- Job: a smooth fairing on the chassis side, in the left rear water scoop of a swimming robot.
- Datum: x forward, y left, z = 0 at the arms' axis.
- Side plate: outer face at y = 250, from x = -212 forward and z = -18 up, with 3.4 mm holes at (x, z) = (-80, 0) and (40, 14), reached from inside. At (-26, 0) and (-26, 45) nuts 8 wide stand on it, with screw ends that come 5 out.
- Belly: its rim lies at z = -20.
- The rear arm's screw heads come to x = -231.
- A slim vane runs above, its centre at (x, y, z) = (-222, 262, -1), (-121, 278, 31) and (-39, 287, 54). Its two 6.5 mm bosses meet the plate at (x, z) = (-190, 6) and (-121, 31).
- A lip curls round the front end; below z = 20 it stays outboard of y = 286.
- Water presses with about 250 Pa; the space behind must flood and drain.
- Salt, sand, sun. Ten are needed yearly.

With so little load, shape decides. The pod is a shell printed in PA12 powder, 2 mm thick, with end walls of 4 at the tail and 3 in front, and painted.

It runs from x = -222, 9 short of the arm's screws, to x = 92. It swells from a low tail to its fullest at x = 20, where it stands 38 out from the plate. The top falls away toward the tail and so stays under the vane, and about 3 under its bosses.

The back is open and lies flat on the plate; only the last 10 of the tail stand past the plate's end. The underside is cut off at z = -19.5, just above the belly's rim, so the shell is open there too, and water and loose powder leave freely. Air leaves by a notch through the skin's top edge at its highest point, x = 20, 6 wide and reaching 4 out from the plate. Without it the skin would close on the plate up to z = 61, and some 0.3 l would stay in when the robot is launched, lift with 3 N and keep the space from flooding. Two 8 mm bosses run from the plate to the skin, each with a 2.3 mm pilot, 10 deep, for a tapping screw from inside.

CAD program (CadQuery, mm):

```python
"""Left pod."""

import math
import cadquery as cq

RIM_Z = -20  # where belly and flanks meet
SCOOP_WALL = 2
POD_ROWS = [(-222, 235, -21, 24, 14), (-170, 235, -16, 33, 24), (-110, 235, -4, 42, 35), (-40, 235, 9, 50, 46), (20, 235, 14, 53, 51), (62, 235, 14, 50, 45),
            (92, 235, 10, 38, 30)]  # x, centre in y and z, half axes
POD_VENT = (17, 23, 4)  # from and to in x, and out from the plate: a notch at the skin's highest point lets the air out
PEG_D, PILOT_DEPTH = 8, 10  # bosses for tapping screws
PEGS = [(-80, 0), (40, 14)]  # x, z
SIDE_Y = 250  # outer face of the chassis sides, which are the backs of the scoops
TAP_PILOT = 2.3  # for 2.9 mm tapping screws
FAR = 1000


def block(x0, x1, y0, y1, z0, z1):
    return cq.Workplane("XY").box(x1 - x0, y1 - y0, z1 - z0, centered=False).translate((x0, y0, z0))


def oval(x, y, z, a, b):
    """A closed fair curve with half axes a and b."""
    points = [cq.Vector(x, y + a * math.cos(k * math.pi / 8), z + b * math.sin(k * math.pi / 8)) for k in range(16)]
    return cq.Wire.assembleEdges([cq.Edge.makeSpline(points, periodic=True, parameters=list(range(17)))])


def nacelle(rows, inset=0):
    """A body on the right side through rows of x, centre and half axes."""
    return cq.Workplane(obj=cq.Solid.makeLoft([oval(x, -y, z, a - inset, b - inset) for x, y, z, a, b in rows]))


def make_right_pod():
    inner_rows = [(POD_ROWS[0][0] + 4, *POD_ROWS[0][1:]), *POD_ROWS[1:-1], (POD_ROWS[-1][0] - 3, *POD_ROWS[-1][1:])]
    pod = (
        nacelle(POD_ROWS)
        .cut(nacelle(inner_rows, SCOOP_WALL))
        .intersect(block(-FAR, FAR, -FAR, -SIDE_Y, RIM_Z + 0.5, FAR))
        .cut(block(*POD_VENT[:2], -SIDE_Y - POD_VENT[2], 1 - SIDE_Y, 0, FAR))
    )

    # bosses from the chassis side out to the skin, drilled for tapping screws
    side = cq.Workplane("XZ", origin=(0, -SIDE_Y, 0))
    pilots = side.pushPoints(PEGS).circle(TAP_PILOT / 2).extrude(PILOT_DEPTH)
    pegs = (
        side.pushPoints(PEGS)
        .circle(PEG_D / 2)
        .extrude(FAR - SIDE_Y)
        .cut(pilots)
        .intersect(nacelle(POD_ROWS, SCOOP_WALL / 2))
    )
    return pod.union(pegs)


result = make_right_pod().mirror("XZ")
```
